Two long openings in a robot's forearm, one on each side, need a lid that comes off without unscrewing anything, for belt adjustment and access to wires. The same lid must fit both. Datum: middle of the recess floor; y along the recess, z outward.
- Recess: round-ended, 82.4 x 22.4 mm, 1.4 mm deep. The lid must not stand proud.
- Two fixed ledges inside, at x from -7.7 to -1.3. Their outer ends are at y = ±12 and their undersides 7.6 mm below the floor. Beyond each is a free gap of 1.9 mm.
- An adjusting screw with a Ø9 washer sits at (4.7, 1) and must stay clear.
- A 4 mm wide notch at one end of the recess takes a screwdriver blade.
- Load: knocks and handling only.
- 200 a year.

Only handling loads act here, so a thin printed PA12 plate with its own hooks does the job, and no separate fastener can be lost. The plate is 82 x 22 x 1.2 mm. It has 0.2 mm of play all round and lies 0.2 mm below the surface.

Two hooks reach down outside the ledges and catch under them. They are 6 mm wide and centred on the ledges, at x = -4.5. Along the recess they stay 6 mm clear of the adjusting screw's washer. Each is 0.9 mm thick and must spring 0.5 mm over a length of about 7.9 mm. The strain is 1.5 x 0.9 x 0.5 / 7.9² = 1.1%, which PA12 bears repeatedly.

The holding faces slope, so a blade in the notch can prise the lid off without breaking a hook. The hooks' lower ends taper to lead them in. A 0.3 mm chamfer softens the outer edge.

CAD program (CadQuery, mm):

```python
"""Cheek cover."""

import cadquery as cq

J6_SERVO_Z = 190
FOREARM = 250
CHEEK_Y = 34
COVER_W = 22
COVER_T = 1.2
COVER_SUNK = 1.4
HOOK_X = -4.5
HOOK_Z = 12
HOOK_LEDGE = 25
HOOK_T = 0.9
HOOK_W = 6
BARB = 0.5
BELT_CENTRES = FOREARM - J6_SERVO_Z

root, tip, ledge = HOOK_Z + 0.1, HOOK_Z - BARB, HOOK_LEDGE - (CHEEK_Y - COVER_SUNK) - 0.05
cover = (
    cq.Workplane("XY")
    .slot2D(BELT_CENTRES + COVER_W, COVER_W, 90)
    .extrude(COVER_T)
    .faces(">Z")
    .chamfer(0.3)
)

# snap hooks; their holding faces slope, so that the cover can be prised off
crest = ledge - BARB / 2
hook = (
    cq.Workplane("YZ")
    .workplane(offset=HOOK_X)
    .polyline([
        (root, 0), (root, ledge + 0.05), (tip, crest), (tip, crest - 0.3), (root + 0.1, crest - 1.8),
        (root + HOOK_T, crest - 1.8), (root + HOOK_T, 0),
    ])
    .close()
    .extrude(HOOK_W / 2, both=True)
)

result = cover.union(hook).union(hook.mirror("XZ"))
```
